We need a hub that joins a drive wheel to its axle on a small indoor robot. Measure everything outward from the axle's shoulder.

The axle's seat is 9.98 mm across and ends at 22.5 mm, with an M4 thread in its end for a screw and a 16 mm washer. A 3 x 3 x 16 mm parallel key lies in it from 3 to 19 mm, sunk 1.8 mm. The wheel has a flat web, 5 mm thick, whose inner face is at 17 mm; its bore is 22.06 mm, with four 5.5 mm holes on a 38 mm circle. Four fixed screw heads around the axle reach out to 3 mm, and leave a clear circle of 25 mm between them.

Peak torque is 6 N m. The tyre's force is up to 160 N, at 22 mm. The wheel must come off without disturbing the axle. 300 a year.

The hub has to pass 6 N m from key to wheel, and slip between four screw heads. It is turned from aluminium 6061-T6 in two chuckings.

The body is 22 mm across. That clears the 25 mm circle between the heads by 1.5 mm all round, and the same diameter centres the wheel's bore. A 50 mm flange, 6 mm thick, ends at 17 mm, where the web seats. Its four M5 threads let the wheel come off alone.

The hub is 23 mm long, so it stands 0.5 mm past the axle's end, and the washer clamps the hub against the shoulder instead of bottoming on the axle.

The keyway is broached right through, 3 mm wide and 1.4 mm deep, which leaves 0.2 mm over the key. At 5 mm radius the torque makes 1,200 N; on 13 x 1.2 mm of key flank that is 77 N/mm², which this alloy bears.

The model, in build123d:

```python
"""Wheel hub. Outward is +z, and the axle's shoulder lies at z = 35: take 35 off a height here to get the brief's measure."""

from build123d import *

CUT = Mode.SUBTRACT
HUB_BORE = 10
HUB_D = 22
HUB_AT = (35, 58)
HUB_FLANGE_D = 50
HUB_FLANGE_AT = (46, 52)
WHEEL_PCD = 38
KEY = 3
HUB_KEYWAY = 1.4


def block(x, y, z):
    """A box between two values on each axis."""
    return Solid.make_box(*(abs(b - a) for a, b in (x, y, z)), Plane((min(x), min(y), min(z))))


def spun(profile):
    """The face that a round piece is revolved from, as (diameter, height) corners."""
    return Plane.XZ * Face(Wire.make_polygon([(d / 2, z) for d, z in profile]))


def drill(places, d):
    """Holes along z, through whatever stands there."""
    return [Pos(*tuple(at)[:2], -200) * Solid.make_cylinder(d / 2, 1800) for at in places]


def ring(pcd):
    return [place for place in PolarLocations(pcd / 2, 4, 45).local_locations]


(start, end), (low, high) = HUB_AT, HUB_FLANGE_AT
with BuildPart() as hub:
    revolve(spun([(HUB_BORE, start), (HUB_D - 1, start), (HUB_D, start + 0.5), (HUB_D, low), (HUB_FLANGE_D, low), (HUB_FLANGE_D, high), (HUB_D, high),
                  (HUB_D, end - 0.5), (HUB_D - 1, end), (HUB_BORE, end)]), Axis.Z)
    add(block((0, HUB_BORE / 2 + HUB_KEYWAY), (-KEY / 2, KEY / 2), HUB_AT), mode=CUT)
    add(drill([p.position for p in ring(WHEEL_PCD)], 5), mode=CUT)  # tapped M5

result = hub.part
```
